This is the front wall of a furnace power cabinet. It closes three bays against conducting dust and hosing, IP65, and carries four doors.

Measure from the middle of its lower edge, which stands on the base.
- Outline: 2,950 mm wide and 1,800 mm high. It covers the front edges of the side skins and the roof, so its top and end edges are at the cabinet's corners, where hands meet them.
- Door collars, welded into it: two of 840 x 1,610 mm outside, centred at x = ±952 and 900 mm up; two of 820 x 745 mm at x = 0, 467.5 and 1,332.5 mm up. Their outer corners have a 6 mm radius.
- Frame: 50 mm posts stand behind it at x = ±471 and ±1,447 mm.
- Hinge blocks are welded to its face beside the collars. A tall door weighs about 65 kg, and its centre is 456 mm from the hinges, which span 1,350 mm.

Sixty a year.

Water and dust get in at joints, so the whole front is a single sheet with no seam between the bays. It also keeps the four openings in line, because one laser program cuts every opening.

The sheet is 3 mm S235. Strips 103 mm wide remain at the ends and 122 mm between the bays, and the posts stand behind them. A tall door pulls its top hinge with about 640 × 456/1,350 = 216 N, which goes into a strip held by the collar on one side and a post on the other.

The openings are 840 x 1,610 and 820 x 745 mm, with 6 mm corners that follow the collars' bends, so the weld has no gap to fill there.

The top and end edges are broken by 0.5 mm at 45 degrees, because the sheet is too big to tumble. The lower edge stays square on the base. It is powder coated with the welded body.

The model, in build123d:

```python
"""Front skin, drawn lying flat: x to the right, y up, z toward the operator.

The origin is in the middle of the outer face, 900 above the middle of the lower edge.
MID_Z, CONTROL_Z and LOWER_Z are heights from the floor, which is BASE_H under that edge.
"""

from build123d import *

WIDTH = 2950
BODY_H = 1800
SKIN = 3
BASE_H = 75
MID_Z = BASE_H + BODY_H / 2
BAY_X = 952
EDGE_BREAK = 0.5  # at 45 degrees, on cut edges that a hand meets, where the piece is too large to tumble
TALL = (880, 1650)
SHORT = (860, 785)
CONTROL_Z, LOWER_Z = MID_Z + (TALL[1] - SHORT[1]) / 2, MID_Z - (TALL[1] - SHORT[1]) / 2
LAP = 20
CUT, THROUGH, ORIGIN = Mode.SUBTRACT, 4000, [(0, 0)]


def grown(size, by):
    return (size[0] + 2 * by, size[1] + 2 * by)


def ends(span):
    return span if isinstance(span, tuple) else (-span / 2, span / 2)


def slab(size, span, at=ORIGIN, r=0, plane=Plane.XY, mode=Mode.ADD):
    """Extrudes a rectangle, with corners of radius r, at each spot."""
    low, high = ends(span)
    with BuildSketch(plane.offset(low)) as sketch:
        with Locations(*at):
            RectangleRounded(size[0], size[1], r) if r else Rectangle(size[0], size[1])
    extrude(sketch.sketch, high - low, dir=plane.z_dir, mode=mode)


def cutout(size, at=ORIGIN, r=0, span=THROUGH, plane=Plane.XY):
    slab(size, span, at, r, plane, CUT)


def top_face(piece):
    return piece.faces().filter_by(Plane.XY).sort_by(Axis.Z)[-1]


with BuildPart() as piece:
    slab((WIDTH, BODY_H), (-SKIN, 0))
    chamfer(top_face(piece).edges().sort_by(Axis.Y)[1:], EDGE_BREAK)  # the lower edge stands on the base
    cutout(grown(TALL, -LAP), [(-BAY_X, 0), (BAY_X, 0)], 2 * SKIN)
    cutout(grown(SHORT, -LAP), [(0, CONTROL_Z - MID_Z), (0, LOWER_Z - MID_Z)], 2 * SKIN)

result = piece.part
```
